Two soft battery packs stand in a sheet-metal tray and must not rest on bare metal or screw heads. Design the layer between them. Datum: centre of the tray's floor.
- Tray floor: 193.6 × 117.6 mm, corners of 6 mm radius; the sides start to bend up at its edges.
- The floor has twelve 32 mm holes, four by three at 38 mm pitch, which must stay open.
- Four screw heads, 5.7 mm across and 1.7 mm high, stand at (±88, ±46) and must be reachable when the packs are out.
- The packs weigh 3.44 kg together and are strapped down. The hardest landing is 12.7 g.
- 120 a year.

The screw heads set the thickness. At 3 mm, the layer holds the packs 1.3 mm above them, so it may compress by about 40% before a pack touches metal.

In the hardest landing the packs press with 3.44 × 9.81 × 12.7 = 429 N. With its holes cut out the layer has about 12,300 mm², so the foam sees 35 kPa. That calls for a closed-cell grade that stays under 40% at this pressure.

The outline stops 1 mm inside the floor's edges, clear of the bends, so the sheet lies flat. Twelve 32 mm holes match the tray's, and four 8 mm holes leave room round the screw heads. It is laser-cut from sheet: a flat shape, at 120 a year, doesn't repay a cutting die.

CAD program (FreeCAD, mm):

```python
"""Battery cushion."""

import FreeCAD as App
import Part
from FreeCAD import Vector


def corners_of(x, y):
    return [(x, y), (-x, y), (-x, -y), (x, -y)]


CLEAR_M3 = 3.4
BAY_ROUND = 6
TRAY_W = 193.6
TRAY_L = 117.6
TRAY_SCREWS = corners_of(88, 46)
CUSHION_HOLE = 8
TRAY_EYE_D, TRAY_EYE_PITCH, TRAY_EYES = 32, 38, (4, 3)
CUSHION_T = 3


def tray_floor(thickness, inset=0, screw_hole=CLEAR_M3):
    width = TRAY_W - 2 * inset
    length = TRAY_L - 2 * inset
    floor = Part.makeBox(width, length, thickness, Vector(-width / 2, -length / 2, 0))
    uprights = [e for e in floor.Edges if e.BoundBox.ZLength > thickness / 2]
    floor = floor.makeFillet(BAY_ROUND, uprights)

    holes = []
    columns, rows = TRAY_EYES
    for i in range(columns):
        for j in range(rows):
            x = (i - (columns - 1) / 2) * TRAY_EYE_PITCH
            y = (j - (rows - 1) / 2) * TRAY_EYE_PITCH
            holes.append(Part.makeCylinder(TRAY_EYE_D / 2, thickness + 2, Vector(x, y, -1)))
    for x, y in TRAY_SCREWS:
        holes.append(Part.makeCylinder(screw_hole / 2, thickness + 2, Vector(x, y, -1)))
    return floor.cut(holes)


cushion = tray_floor(CUSHION_T, 1, CUSHION_HOLE)

result = cushion
Part.show(result)
```
